We need the piece that holds the power and data sockets of a bench instrument behind a window in its plastic housing. 400 a year, dry indoor air, black to match.

Datum: top of the base plate; x from a line 3.5 mm left of the window; y inward from the panel's outer face. The window is 22 mm wide, a little wider at its foot, and reaches z 81. Cover its sides and top; a slit of up to 5 mm above the base plate is allowed.

- Power jack: 8 mm threaded bush at x 13, z 67.
- Nine-pin D socket, shell E, upright, mounted from behind, at x 13.5, z 35; jack screws 25 apart.
- The base has M3 threads at x 9, y 9.5 and 32.5.

Users push plugs in with up to 50 N, and nothing behind the sockets supports them. Room: x from -1 to 29, 45 deep, 90 high, but above z 47 only 19 deep along the left wall, where the housing has a pad for the power switch.

The push sets the shape: 50 N at 67 mm height is 3.35 N m. A plain angle, 28 wide and 1.5 thick, would see about 320 MPa at its bend, beyond 5052-H32's yield of roughly 190. So face and foot are both bent from an upright web, which takes the push on edge. Where the web has narrowed to 14 mm, at height 44, it carries 50 x 23 N mm, or 23 MPa.

The blank is laser-cut from 1.5 mm sheet, bent twice with 1.5 mm inside radius, and anodised. Both flanges start 4 mm from the corner, so the two bends don't run into each other.

The face is 28 x 82 and overlaps the window at both sides and the top. The jack gets an 8.2 mm hole. Between the D opening and its screw holes only 1 mm would remain, so a 3.2 mm slot joins them. The foot is 16 wide with two 3.6 mm holes.

CAD program (build123d, mm):

```python
"""Connector panel. Face and foot are bent from a web, which takes the push of the plugs on edge.

The solid is built on the brief's datum. The places of base, panel, screws and sockets below count from the instrument's own zero, which lies at x 114, y -53.5, z -20 of that datum.
"""

import math
from build123d import *

BASE_Z = 20
SHEET_HOLE = 3.6
PANEL_Y, PANEL_X, PANEL_TOP, PANEL_T = 53.5, (-114, -86), 106, 1.5
PANEL_SCREWS = [(-105, 63), (-105, 86)]
JACK, D_SOCKET = (-101, 87), (-100.5, 55)  # x and z; a sloping roof outside the window leaves the jack room for a right-angle plug only


def tan(degrees):
    return math.tan(math.radians(degrees))


def polar(r, degrees, centre=(0, 0)):
    return centre[0] + r * math.cos(math.radians(degrees)), centre[1] + r * math.sin(math.radians(degrees))


def round_corners(face, corners):
    """The face with a radius at each corner (x, y, r)."""
    for x, y, r in corners:
        face = face.fillet_2d(r, [min(face.vertices(), key=lambda v: math.hypot(v.X - x, v.Y - y))])
    return face


def outline(*points):
    """A face through corners (x, y) or (x, y, radius); ("arc", x, y) between two corners bows that side through a point."""
    edges, corners = [], [p for p in points if p[0] != "arc"]
    for k, p in enumerate(points):
        q, r = points[(k + 1) % len(points)], points[(k + 2) % len(points)]
        if p[0] != "arc":
            edges.append(Edge.make_three_point_arc(p[:2], q[1:], r[:2]) if q[0] == "arc" else Edge.make_line(p[:2], q[:2]))
    face = round_corners(Face(Wire(edges)), [p for p in corners if len(p) > 2 and p[2] > 0])
    return face if face.normal_at().Z > 0 else -face


def disc(d, x=0, y=0):
    return Face(Wire.make_circle(d / 2, Plane((x, y, 0))))


def slab(face, z0, z1, mode=Mode.ADD, taper=0, on=Plane.XY):
    """Extrudes a sketch from height z0 to z1 over a plane; a positive taper narrows it toward z1."""
    return extrude(on.offset(z0) * face, amount=abs(z1 - z0), dir=on.z_dir * (1 if z1 > z0 else -1), taper=taper, mode=mode)


def cut(face, z0, z1, taper=0, on=Plane.XY):
    return slab(face, z0, z1, Mode.SUBTRACT, taper, on)


def turned(*points, mode=Mode.ADD, on=Plane.XY):
    """Revolves a profile of (radius, height) corners about a plane's normal."""
    return revolve(on * (Plane.XZ * outline(*points)), axis=Axis(on.origin, on.z_dir), mode=mode)


def face_at(origin, normal, x_dir=None):
    return Plane(origin, x_dir=x_dir or ((0, 1, 0) if normal[0] else (1, 0, 0)), z_dir=normal)


def holes(points, normal, *steps, sink=0):
    """Holes that start at points (x, y, z) on a face with that normal: steps of (diameter, depth), and a 90 degree countersink."""
    profile = [(0, 0), *([(sink / 2, 0), (steps[0][0] / 2, (steps[0][0] - sink) / 2)] if sink else [(steps[0][0] / 2, 0)])]
    for k, (d, depth) in enumerate(steps):
        profile += [(d / 2, -depth), (steps[k + 1][0] / 2 if k + 1 < len(steps) else 0, -depth)]
    add([turned(*profile, mode=Mode.PRIVATE, on=face_at(p, normal)) for p in points], mode=Mode.SUBTRACT)


def lift(points, z, centre=(0, 0)):
    return [(centre[0] + x, centre[1] + y, z) for x, y in points]


def slot(a, b, w):
    """A round-ended slot between two centres."""
    turn = math.degrees(math.atan2(b[1] - a[1], b[0] - a[0]))
    return outline(polar(w / 2, turn - 90, a), polar(w / 2, turn - 90, b), ("arc", *polar(w / 2, turn, b)), polar(w / 2, turn + 90, b), polar(w / 2, turn + 90, a), ("arc", *polar(w / 2, turn + 180, a)))


UP = (0, 0, 1)
SIDE = Plane.YZ  # sketches in (y, z), heights along x
END = Plane((0, 0, 0), x_dir=(1, 0, 0), z_dir=(0, -1, 0))  # sketches in (x, z), heights along -y
PANEL_W, PANEL_H, PANEL_FOOT, PANEL_RELIEF = PANEL_X[1] - PANEL_X[0], PANEL_TOP - BASE_Z, 16, 4
D_CUTOUT = 20.5, 11.4, 3.4, 10  # D-sub shell E to IEC 60807-2, mounted from behind, so that the plug's shell enters the panel: length, width, corner, slant
PANEL_WEB = [(40, 8), (17, 44)]  # depth and height where the web begins and ends to slope


def panel_cutouts():
    """Jack, and DE-9 socket with its jack screws 25 apart; x from the panel's left edge, z from the base."""
    (jx, jz), (dx, dz) = [(x - PANEL_X[0], z - BASE_Z) for x, z in (JACK, D_SOCKET)]
    length, width, r, slant = D_CUTOUT
    long = length / 2 - r + r / tan(45 - slant / 2)
    side = [(-width / 2, long, r), (width / 2, long - width * tan(slant), r)]
    opening = outline(*((dx + x, dz + z, r) for x, z, r in side), *((dx + x, dz - z, r) for x, z, r in reversed(side)))
    return [disc(8.2, jx, jz), opening + slot((dx, dz - 12.5), (dx, dz + 12.5), 3.2)]


def panel_web():
    bend = 2 * PANEL_T
    return outline((bend, PANEL_RELIEF), (PANEL_RELIEF, bend), (PANEL_WEB[0][0], bend), *PANEL_WEB, (PANEL_WEB[1][0], PANEL_H, 2), (bend, PANEL_H))


t = PANEL_T
flange = lambda width: outline((0, 2 * t), ("arc", *polar(2 * t, 225, (2 * t, 2 * t))), (2 * t, 0), (width, 0), (width, t), (2 * t, t), ("arc", *polar(t, 225, (2 * t, 2 * t))), (t, 2 * t))
with BuildPart() as panel:
    slab(panel_web(), 0, t, on=SIDE)
    slab(flange(PANEL_W), PANEL_RELIEF, PANEL_H)
    slab(flange(PANEL_FOOT), -PANEL_RELIEF, -PANEL_WEB[0][0], on=END)
    for shape in panel_cutouts():
        cut(shape, 0, -t, on=END)
    holes(lift(PANEL_SCREWS, t, (-PANEL_X[0], -PANEL_Y)), UP, (SHEET_HOLE, t))

result = panel.part
```
